Our drone lands flat under a parachute, on skids. This one protects the fairing where the tail boom leaves the fuselage.

Coordinates: x aft from the nose, z up from the belly line. The fairing's underside is rounded, 40 mm wide at x = 484 with its lowest line at z = -7, narrowing to 28 mm at x = 548 with its lowest line at z = -5. The other skids set the ground line, from z = -17 at x = 246 to z = -31 at x = 1,120. Yours should reach that line, so that the boom isn't left to bend between them.

At 7 m/s, stopping in some 100 mm of snow, the aircraft pushes with about 1,350 N; allow 500 N here, and half of that sideways. It mustn't dig in if the aircraft drifts forward. 40 a year, to -20 °C.

On a line between the other skids the ground lies at about z = -21.5 under the fairing. The blade reaches z = -22, so it touches with them.

It is sintered in PA12, because its top must follow a curved fairing. That seat is cut to the fairing's shape with 0.15 mm for glue. About 53 mm of the 12 mm wide blade is bonded.

The front edge slopes down and back and runs into the sole on a 20 mm radius, so the skid rides up over snow when the aircraft drifts forward. The lower edges are rounded by 2.5 mm, so they neither cut in nor chip.

A sideways push of 250 N acts about 16 mm below the fairing, 4 N m. On a root 53 mm long and 12 mm thick that is about 3 MPa, so the blade can be solid and plain.

CAD program (CadQuery, mm):

```python
"""Rear skid."""

import math
import cadquery as cq

BOND = 0.15  # glue line
MID = 9  # height at which the fairing is widest
FAIRING = [(446, 16, -6, 26, 2.2), (484, 20, -7, 36, 2.2), (512, 17, -6, 28, 2.1), (548, 14, -5, 23, 2)]  # x, half width, z0, z1, n
REAR_SKID = [(486, 0), (504, -19, 20), (532, -23, 14), (546, -6, 4), (546, 0)]
SKID_T = 12


def section(x, half, z0, z1, n):
    """The outline across X at x: half to each side at height MID, z0 to z1 high. n: 2 an ellipse, 3 full, 6 nearly square."""
    edges = []
    for high in (z1 - MID, z0 - MID):
        turns = [k * math.pi / 400 for k in range(401)]
        rise = [abs(math.sin(t)) ** (2 / n) if 0 < k < 400 else 0 for k, t in enumerate(turns)]
        fine = [cq.Vector(x, half * math.copysign(abs(math.cos(t)) ** (2 / n), math.cos(t)), MID + high * r) for t, r in zip(turns, rise)]
        run = [0]
        for a, b in zip(fine, fine[1:]):
            run.append(run[-1] + (b - a).Length)
        points, i = [fine[0]], 0
        for k in range(1, 12):
            s = run[-1] * k / 12
            while run[i + 1] <= s:
                i += 1
            points.append(fine[i] + (fine[i + 1] - fine[i]) * ((s - run[i]) / (run[i + 1] - run[i])))
        points.append(fine[-1])
        ways = [cq.Vector(0, 0, way * math.copysign(run[-1] / 12, high)) for way in (1, -1)]
        edges.append(cq.Edge.makeSpline(points, tangents=ways, parameters=list(range(13)), scale=False))
    return cq.Wire.assembleEdges(edges)


def rounded(row, depth):
    """Rows that close the start of the fairing with a dome over depth."""
    x, half, z0, z1, n = row
    return [
        (x + depth * (1 - math.sqrt(1 - f * f)), half * f, MID + (z0 - MID) * f, MID + (z1 - MID) * f, n)
        for f in (0.12, 0.2, 0.3, 0.4, 0.5, 0.6, 0.7, 0.8, 0.87, 0.93, 0.97, 0.99, 1)
    ]


def even(rows, count=20):
    """Rows at even steps, on curves that pass through the given ones and never overshoot them: a loft through uneven sections bulges."""
    steps = [math.hypot(b[0] - a[0], max(abs(v - u) for u, v in zip(a[1:4], b[1:4]))) for a, b in zip(rows, rows[1:])]
    rates = [[(v - u) / h for u, v in zip(a, b)] for a, b, h in zip(rows, rows[1:], steps)]
    slopes = [rates[0], *([2 * p * q / (p + q) if p * q > 0 else 0 for p, q in zip(a, b)] for a, b in zip(rates, rates[1:])), rates[-1]]
    out = []
    for i in range(count):
        s, k = i * sum(steps) / (count - 1), 0
        while k < len(steps) - 1 and s > steps[k]:
            s, k = s - steps[k], k + 1
        t, h = s / steps[k], steps[k]
        out.append([
            (1 + 2 * t) * (1 - t) ** 2 * a + t * (1 - t) ** 2 * h * p + t * t * (3 - 2 * t) * b + t * t * (t - 1) * h * q
            for a, b, p, q in zip(rows[k], rows[k + 1], slopes[k], slopes[k + 1])
        ])
    return out


def boom_fairing(grown=0.0):
    rows = []
    for k, (x, half, z0, z1, n) in enumerate(FAIRING):
        a, b = FAIRING[max(k - 1, 0)], FAIRING[min(k + 1, len(FAIRING) - 1)]
        out = [grown * math.hypot(1, (b[i] - a[i]) / (b[0] - a[0])) for i in (1, 2, 3)]
        rows.append((x, half + out[0], z0 - out[1], z1 + out[2], n))
    first = (rows[0][0] - grown, *rows[0][1:])
    last = (rows[-1][0] + 1, *rows[-1][1:])  # runs past the open end
    rows = [*rounded(first, 12 + grown), *rows[1:-1], last]
    return cq.Solid.makeLoft([section(*r) for r in even(rows)])


seat = boom_fairing(BOND)

skid = (
    cq.Workplane("XZ", origin=(0, SKID_T / 2, 0))
    .polyline([corner[:2] for corner in REAR_SKID])
    .close()
    .extrude(SKID_T)
)
for x, z, radius in REAR_SKID[1:4]:
    skid = skid.edges(cq.selectors.NearestToPointSelector((x, 0, z))).fillet(radius)

# round both sides all along, except at the top
skid = skid.edges("not(|Y or >Z)").fillet(2.5)

result = skid.cut(cq.Workplane(obj=seat))
```
